This base carries a six-axis arm and brings in its cables; 1,000 are needed a year. The origin is on the floor under the turning axis, x forward, in mm. The floor plate has M16 studs on a 250 square and 12 mm pins at (125, 85) and (−85, 125). A reducer seats at z = 176 with a 176 pilot, nine M10 on a 135 circle and a 10 mm dowel at x = −67.5. Its 222 flange turns from z = 214, and the turret from 236. A 52 mm cable tube is pressed in below it. A 158 × 136 connector plate closes the back at x = −225, centred at z = 76, on six M5. Inside lies a harness tray on M5 at (−195, 12) and (−151, −46), with an M25 battery holder in the roof at (−186, −50). An M5 earth screw enters the floor under that holder. A 110 × 2 O-ring seals the reducer's seat, and grease comes up within it, 50 from the axis, from an M10 × 1 nipple at z = 165, −100° from x. A 4 mm gauge pin enters the right side at z = 215 to set the turning axis to zero, and a 64 × 20 rating plate sits on the left at z = 72. A 20 mm stop pin at x = −160 enters 40 deep from z = 190 and may take 17 kN, 60 above that. The arm tilts and twists the base with 1.1 kN m each.

The working loads are modest: 1.1 kN m over two pairs of studs 250 mm apart pulls each with 2.2 kN. Stiffness and a true reducer seat matter more. I choose ductile iron, EN-GJS-500-7, sand cast, since one casting can join the foot, drum, connector box and pin boss. A weldment would need many plates and stress relief before machining.

One core forms the hollow drum and the box and reaches out through the rear window. Most walls are about 12 mm, and the deck is 20 mm under the reducer's screws. The reducer sits in a well at least 6 mm wider all round than its turning flange, and the rim ends at 233, 3 mm under the turret. The foot is 300 mm square, just enough to surround the studs, with seats spot-faced to 20 mm.

The boss runs up the drum's back so that the pin's hole is 40 mm deep in solid iron. An M8 cross thread locks the pin. At 17 kN the pin pries on its hole and presses the mouth with 17,000 / (20 × 40) + 6 × 17,000 × 80 / (20 × 40²) = 276 MPa. That pulls the 15 mm wall round it with about 380 MPa, and grey iron breaks near 250. The ductile iron yields a little at the mouth and holds. The order must name this grade, since plain "cast iron" may be delivered grey. The sole is machined as the datum for the reducer seat.

The model, in build123d:

```python
"""Base, sand cast in ductile iron EN-GJS-500-7; grey iron would break round the stop pin."""

import math
from dataclasses import dataclass
from functools import cache
from build123d import *

DRAFT = 1.5
STOCK = 3  # machining stock on castings
SPOT = 2  # depth of a spot face
LEAD = 0.5  # lead-in chamfer
HUB_PLAY = 0.08  # more in the bore for a cycloidal reducer's output, so that its pilot and the dowel go in together
DOWEL_FIT = 0.02  # off the hole in which a dowel is pressed
PITCH = {3: 0.5, 4: 0.7, 5: 0.8, 6: 1, 8: 1.25, 10: 1.5, 12: 1.75, 16: 2, 25: 1.5, 32: 1.5}
CLEAR = {3: 3.4, 4: 4.5, 5: 5.5, 6: 6.6, 8: 9, 10: 11, 12: 12.5, 16: 18}
DOWEL_L = {4: 10, 6: 12, 8: 20, 10: 24, 20: 70}
OUTPUT_PILOT = 4
O_CORD = 2
O_GROOVE_DEPTH = 1.5
FACE_RING = 54
J1_FACE_RING = 110
J1_GREASE_CIRCLE = 100
J1_INLET_ANGLE, J1_INLET_Z = -100, 165
FOOT, FOOT_T, FOOT_R = 300, 22, 32
ANCHOR_SQUARE, ANCHOR_SEAT = 250, 20
DRUM_R, DRUM_TOP, DRUM_DRAFT, BASE_WALL = 145, 233, 3, 12
BASE_DECK, BASE_DECK_T = 176, 20
BOX_BACK, BOX_HALF, BOX_TOP, BOX_FLOOR = -225, 85, 150, 12  # connector box
BOX_WINDOW, WINDOW_R = (-63, 63, 26, 130), 8
J1_STOP_R = 160
J1_STOP_SEAT = 190
STOP_PIN_D = 20
STOP_PIN_DEPTH = 40
RATING_PLATE_Z = 72
RATING_PAD_Y = 144
PLATE_W = 158
PLATE_H = 136
PLATE_Z = 76
J1_CARRIER = 176
J1_SPIGOT = 182
J1_FLANGE = 222
J1_CARRIER_CIRCLE = 135
J1_TUBE_BORE = 42
J1_TUBE_SEAT = 52
TRAY_SCREWS = [(-195, 12), (-151, -46)]
DRIVER_HOLE = 10  # over each screw of the tray
BASE_TIE_X = -100
BATTERY_AT = (-186, -50)


def level(z, x=0, y=0, way=1):
    """A plane that looks up (or down); its sketch axes are x and y."""
    return Plane((x, y, z), (1, 0, 0), (0, 0, way))


def front(x, y=0, z=0, way=1):
    """A plane that looks forward (or back); looking forward, its sketch axes are y and z."""
    return Plane((x, y, z), (0, 1, 0), (way, 0, 0))


def polar(radius, angle):
    return radius * math.cos(math.radians(angle)), radius * math.sin(math.radians(angle))


def ring(circle, count, start=0):
    return [polar(circle / 2, start + 360 * k / count) for k in range(count)]


def grid(across, along):
    return [(u * across / 2, v * along / 2) for u, v in ((1, 1), (-1, 1), (-1, -1), (1, -1))]


def oblong(u0, u1, v0, v1, radius=0):
    return [(u0, v0, radius), (u1, v0, radius), (u1, v1, radius), (u0, v1, radius)]


def outline(corners, inset=0):
    """A circle of that radius, or a polygon of (u, v, corner radius), anticlockwise; moved inward by inset."""
    if not isinstance(corners, list):
        return Wire.make_circle(corners - inset)
    bends = []
    for before, here, after in zip(corners[-1:] + corners[:-1], corners, corners[1:] + corners[:1]):
        point = Vector(here[:2])
        come, go = (point - Vector(before[:2])).normalized(), (Vector(after[:2]) - point).normalized()
        turn = math.atan2(come.cross(go).Z, come.dot(go))
        inward = Vector(0, 0, 1).cross(come + go).normalized()
        point += inward * inset / math.cos(turn / 2)
        radius = max(here[2] - math.copysign(1, turn) * inset, 0.5) if here[2] else 0
        leg = radius * math.tan(abs(turn) / 2)
        bends.append((point - come * leg, point + inward * math.copysign(radius / math.cos(turn / 2) - radius, turn), point + go * leg, radius))
    edges = []
    for (start, middle, end, radius), following in zip(bends, bends[1:] + bends[:1]):
        if radius:
            edges.append(Edge.make_three_point_arc(start, middle, end))
        if (following[0] - end).length > 1e-6:
            edges.append(Edge.make_line(end, following[0]))
    return Wire(edges)


def prism(corners, plane, height, inset=0):
    return Solid.extrude(plane * Face(outline(corners, inset)), plane.z_dir * height)


def tub(corners, plane, height, edge=0, inset=0, draft=DRAFT, roof=None):
    """An extrusion that narrows by its draft, ends flat or within the solid roof, and has its far edge rounded."""
    way = plane.z_dir * math.copysign(1, height)
    solid = prism(corners, plane, height, inset)
    solid = solid.draft([f for f in solid.faces() if abs(f.normal_at().dot(way)) < 0.5], Plane(plane.origin, z_dir=way), draft)
    if roof:
        solid = (solid & roof).solid()
    far = [e for f in solid.faces() if f.normal_at().dot(way) > 0.6 for e in f.edges()]
    return solid.fillet(edge, [e for e in far if far.count(e) == 1]) if edge else solid


def spun(profile, plane=Plane.XY):
    """A half section of (radius, height) or (radius, height, corner radius), revolved about the plane's normal."""
    return plane * Solid.revolve(Plane.XZ * Face(outline([(*p, 0)[:3] for p in profile])), 360, Axis.Z)


def radial(centre, axis, way, radius):
    """A plane that looks outward from a drum."""
    return Plane(Vector(centre) + Vector(way) * radius, axis, way)


def turned(profile, mode=Mode.ADD):
    """Revolves a half section about z."""
    revolve(Plane.XZ * Face(outline([(*p, 0)[:3] for p in profile])), Axis.Z, mode=mode)


def extruded(corners, low, high, mode=Mode.ADD):
    """Extrudes an outline from z = low to high."""
    extrude(level(low) * Face(outline(corners)), high - low, dir=(0, 0, 1), mode=mode)


def blend(builder, radius, first, *others):
    """Adds a body to a casting, with a fillet along the seam."""
    add(first.fuse(*others) if others else first)
    fillet(builder.edges(Select.NEW), radius)


def centred(width, height, radius=0):
    return oblong(-width / 2, width / 2, -height / 2, height / 2, radius)


def handed(plane):
    return 1 if sum(plane.y_dir) > 0 else -1


@dataclass
class Flat:
    """A machined face: all that stands over the plane, within the outline, is cut away."""
    plane: Plane
    shape: object
    height: float = 2 * STOCK + 2

    def corners(self):
        return [(u, -v, r) for u, v, r in self.shape[::-1]] if isinstance(self.shape, list) and handed(self.plane) < 0 else self.shape

    def solids(self):
        return [prism(self.corners(), self.plane, self.height)]


@dataclass
class Bore:
    """A round seat with a flat floor and a lead-in."""
    plane: Plane
    d: float
    depth: float
    lead: float = LEAD

    def solids(self):
        r = self.d / 2
        mouth = [(r, -self.lead), (r + self.lead, 0)] if self.lead else [(r, 0)]
        return [spun([(0, -self.depth), (r, -self.depth), *mouth, (0, 0)], self.plane)]


@dataclass
class Holes:
    """A pattern of drilled, tapped or reamed holes; sink is a spot face or counterbore (diameter, height) over the plane."""
    plane: Plane
    points: list
    d: float
    depth: float
    kind: str = "drill"
    sink: tuple = None
    fine: float = None
    way: float = 0  # the drill goes on this deep
    point: float = 140
    countersink: float = 0

    @property
    def pitch(self):
        return self.fine or PITCH[self.d]

    @property
    def core(self):
        return round(self.d - self.pitch + 0.01, 1) if self.kind == "tap" else round(self.d - (0.2 if self.d < 13 else 0.5) * (self.kind == "ream"), 1)

    @property
    def drilled(self):
        return self.way or self.depth + (2 * self.pitch if self.kind == "tap" else self.kind == "ream")

    def places(self):
        return [self.plane.location * Pos(u, v * handed(self.plane)) for u, v in self.points]

    def solids(self):
        r, core = self.d / 2, (self.core if self.drilled > self.depth else self.d) / 2
        profile = [(0, -self.drilled - core / math.tan(math.radians(self.point / 2))), (core, -self.drilled)]
        if core < r:
            profile += [(core, -self.depth), (r, -self.depth)]
        profile += [(r, r - self.countersink / 2), (self.countersink / 2, 0)] if self.countersink else [(r, 0)]
        profile += [(self.sink[0] / 2, 0), (self.sink[0] / 2, self.sink[1]), (0, self.sink[1])] if self.sink else [(0, 0)]
        hole = spun(profile)
        return [place * hole for place in self.places()]


def tapped(plane, points, d, depth, sink=None, way=0):
    return Holes(plane, points, d, depth, "tap", sink, way=way)


def floor_of(bore):
    return bore.plane.offset(-bore.depth)


def face_ring_recess(plane, bore=FACE_RING):
    return Bore(plane, bore + 2 * O_CORD, O_GROOVE_DEPTH, 0)


def dowel_holes(plane, points, d, depth=0):
    return Holes(plane, points, d - DOWEL_FIT, depth or DOWEL_L[d] / 2, "ream")


def zero_hole(centre, axis, way, radius):
    """Each joint has one in both of its links. A gauge with two pins enters the pair only at 0 degrees, where the encoder is set."""
    return Holes(radial(centre, axis, way, radius + 1), MIDDLE, 4, 7, "ream", way=7, point=118)


def machine(*features):
    if features:
        add([solid for feature in features for solid in feature.solids()], mode=Mode.SUBTRACT)


MIDDLE = [(0, 0)]
PLATE_SCREWS = grid(PLATE_W - 16, PLATE_H - 20) + [(u * (PLATE_W / 2 - 8), 0) for u in (1, -1)]
BASE_SOLE = Flat(level(0, way=-1), oblong(BOX_BACK - 12, FOOT / 2 + 2, -FOOT / 2 - 2, FOOT / 2 + 2), STOCK + 1)
BASE_RIM = Flat(level(DRUM_TOP), DRUM_R, STOCK)
BASE_RING_RECESS = face_ring_recess(level(BASE_DECK), J1_FACE_RING)
BASE_TUBE_SEAT = Bore(floor_of(BASE_RING_RECESS), J1_TUBE_SEAT, 14.5)
BASE_TUBE_WAY = Bore(floor_of(BASE_TUBE_SEAT), J1_TUBE_BORE + 4, 8, 0)
BASE_CARRIER_HOLES = Holes(level(BASE_DECK - BASE_DECK_T, way=-1), ring(J1_CARRIER_CIRCLE, 9), CLEAR[10], BASE_DECK_T + 1, sink=(20, STOCK))
BASE_PILOT_FACE = Flat(level(BASE_DECK + OUTPUT_PILOT), J1_SPIGOT / 2 + 6, STOCK + 1)
BASE_PILOT = Bore(BASE_PILOT_FACE.plane, J1_CARRIER + HUB_PLAY, OUTPUT_PILOT)
BASE_ANCHOR_HOLES = Holes(level(ANCHOR_SEAT), grid(ANCHOR_SQUARE, ANCHOR_SQUARE), CLEAR[16], ANCHOR_SEAT + 0.5, sink=(32, STOCK))
BASE_BACK = Flat(front(BOX_BACK, way=-1), oblong(-BOX_HALF - 2, BOX_HALF + 2, -5, BOX_TOP + 2))
BASE_PLATE_THREADS = tapped(front(BOX_BACK, 0, PLATE_Z, -1), PLATE_SCREWS, 5, 10)
BASE_TRAY_THREADS = tapped(BASE_SOLE.plane, TRAY_SCREWS, 5, BOX_FLOOR + 2)
BASE_DRIVER_HOLES = Holes(level(BOX_TOP), TRAY_SCREWS, DRIVER_HOLE, BASE_WALL + 1)
BASE_EARTH_THREAD = tapped(BASE_SOLE.plane, [BATTERY_AT], 5, BOX_FLOOR + 2)
BASE_BATTERY_THREAD = tapped(level(BOX_TOP - SPOT), [BATTERY_AT], 25, BASE_WALL + 1, (32, SPOT + 1))
BASE_FLOOR_DOWELS = Holes(BASE_SOLE.plane, [(ANCHOR_SQUARE / 2, 85), (-85, ANCHOR_SQUARE / 2)], 12, 14, "ream")  # for pins in the floor plate
BASE_CARRIER_DOWEL = dowel_holes(level(BASE_DECK), [(-J1_CARRIER_CIRCLE / 2, 0)], 10)
BASE_STOP_HOLE = Holes(level(J1_STOP_SEAT, -J1_STOP_R), MIDDLE, STOP_PIN_D, STOP_PIN_DEPTH, "ream", (30, SPOT + 1))
BASE_STOP_THREAD = tapped(front(-J1_STOP_R - 27, 0, J1_STOP_SEAT - STOP_PIN_DEPTH / 2, -1), MIDDLE, 8, 22)
BASE_ZERO = zero_hole((0, 0, 215), (0, 0, 1), (0, -1, 0), 134)
BASE_GREASE_INLET = Holes(radial((0, 0, J1_INLET_Z), (0, 0, 1), (*polar(1, J1_INLET_ANGLE), 0), 137), MIDDLE, 10, 10, "tap", fine=1, way=90, point=118)
BASE_GREASE_RISER = Holes(floor_of(BASE_RING_RECESS), [polar(J1_GREASE_CIRCLE / 2, J1_INLET_ANGLE)], 6, 8)


@cache
def base_casting():
    with BuildPart() as casting:
        add(tub(DRUM_R, level(-STOCK), DRUM_TOP + SPOT + STOCK, 8, draft=DRUM_DRAFT))
        blend(casting, 6, tub(oblong(BOX_BACK - 6, -60, -BOX_HALF, BOX_HALF, 10), level(-STOCK), BOX_TOP + STOCK, 4))
        blend(casting, 5, tub(centred(FOOT, FOOT, FOOT_R), level(-STOCK), FOOT_T + STOCK, 2))
        add(tub(oblong(-J1_STOP_R - 26, -95, -26, 26, 25), level(BOX_TOP - 10), J1_STOP_SEAT + SPOT - BOX_TOP + 10, 3))  # boss of the stop pin
        add(tub(oblong(-38, 38, 100, RATING_PAD_Y, 3), level(0), RATING_PLATE_Z + 16, 2))  # pad of the rating plate
        floor, wide = BASE_DECK + OUTPUT_PILOT + STOCK, J1_FLANGE / 2 + 5
        turned([(0, floor), (wide, floor, 8), (wide + 2, DRUM_TOP + 5), (0, DRUM_TOP + 5)], Mode.SUBTRACT)  # well for the reducer
    return casting.part


@cache
def base_cores():
    inside, roof = DRUM_R - BASE_WALL, BASE_DECK - BASE_DECK_T - 2
    with BuildPart() as core:
        turned([(0, -STOCK), (inside, -STOCK), (inside - 9, roof, 12), (0, roof)])
        extruded(oblong(-DRUM_R, BASE_TIE_X + 12, -DRUM_R, DRUM_R), -STOCK, BOX_FLOOR, Mode.SUBTRACT)  # shelf for the harness
        add(tub(oblong(BOX_BACK + 16, -80, BASE_WALL - BOX_HALF, BOX_HALF - BASE_WALL, 10), level(BOX_FLOOR), BOX_TOP - BASE_WALL - BOX_FLOOR, 5))
        add(prism(oblong(*BOX_WINDOW, WINDOW_R), front(BOX_BACK - 8), 30))
    return [core.part]


with BuildPart() as base:
    add(base_casting())
    add(base_cores(), mode=Mode.SUBTRACT)
    machine(BASE_SOLE, BASE_TUBE_SEAT, BASE_TUBE_WAY, BASE_CARRIER_HOLES, BASE_TRAY_THREADS, BASE_DRIVER_HOLES)
    machine(BASE_PILOT_FACE, BASE_PILOT, BASE_RING_RECESS, BASE_ANCHOR_HOLES, BASE_BACK, BASE_PLATE_THREADS)
    machine(BASE_EARTH_THREAD, BASE_BATTERY_THREAD, BASE_FLOOR_DOWELS, BASE_CARRIER_DOWEL, BASE_STOP_HOLE, BASE_STOP_THREAD, BASE_ZERO)
    machine(BASE_RIM, BASE_GREASE_INLET, BASE_GREASE_RISER)

result = base.part
```
